- Job: to carry the camera in the hollow nose of a model aircraft and help hold the nose's two walls together.
- Datum: x from the middle, y aft, z up from the belly.
- The camera body is 19 mm square and 11 mm long. Its front is at y = -170 and its underside at z = 16; the lens points forward.
- The walls are 5 mm thick. Their inner faces stand at x = ±36 behind y = -144 and curve in to ±30.5 at y = -170. They may be slotted where they are straight; thin paper is then glued over their outside.
- A fixed battery sleeve begins at y = -124. The nose slides on over it, and the shelf must not touch it.
- Take 35 g for the camera, in a 10 g pull-out.
- One per aircraft, 200 a year.

The load is 0.035 x 98 = 3.4 N. On a 72 mm span between the walls it bends the shelf with at most 61 N mm. The board's two papers, 0.15 mm thick and 4.85 mm apart, carry nearly all of this. Over the shelf's 43 mm they see 61 / (43 x 0.15 x 4.85) = 2 MPa, and 7.6 MPa if only the 11 mm strip under the camera bore it. Kraft paper takes some 10 MPa even in compression, so a flat piece of laser-cut foam board is enough.

Its top is at z = 16, directly under the camera, which needs no packing. The front edge starts at the camera's front, and the sides follow the walls' inner curve, so there is a glue edge along both.

The length comes from the tabs. They have to enter the walls where these are straight, so the shelf runs back to y = -127 and carries 12 mm tabs at its rear corners. That leaves 3 mm to the sleeve. Over the tabs it is 81 mm wide, 0.5 mm short of each outer face, so they can't press through the paper.

The model, in CadQuery:

```python
"""Camera shelf. x and y are the aircraft's; z = 0 is the shelf's top, 16 above the belly."""

import math

import cadquery as cq

BOARD = 5  # foam core between two kraft papers
BODY_HALF = 41
NOSE_PLAN = ((BODY_HALF, -166, 70), (17, -200, 0))
SHELF_Y = (-170, -127)
SHELF_TAB_Y = -133
NOSE_TAB_L = 12  # along y; the tabs sit in slots of the walls, under their paper

# The nose's rounded corner, inside the walls
(corner_x, corner_y, corner_r), (tip_x, tip_y, _) = NOSE_PLAN
turn = math.atan2(corner_x - tip_x, corner_y - tip_y)
arc_y = corner_y + corner_r * math.tan(turn / 2)
inner_r = corner_r - BOARD
front_half = corner_x - corner_r + math.sqrt(inner_r**2 - (arc_y - SHELF_Y[0]) ** 2)

inner_half = BODY_HALF - BOARD
tab_half = BODY_HALF - 0.5

result = (
    cq.Workplane("XY")
    .moveTo(0, SHELF_Y[1])
    .lineTo(tab_half, SHELF_Y[1])
    .lineTo(tab_half, SHELF_TAB_Y - NOSE_TAB_L / 2)
    .lineTo(inner_half, SHELF_TAB_Y - NOSE_TAB_L / 2)
    .lineTo(inner_half, arc_y)
    .tangentArcPoint((front_half, SHELF_Y[0]), relative=False)
    .lineTo(0, SHELF_Y[0])
    .close()
    .extrude(-BOARD)
    .mirror("YZ", union=True)
)
```
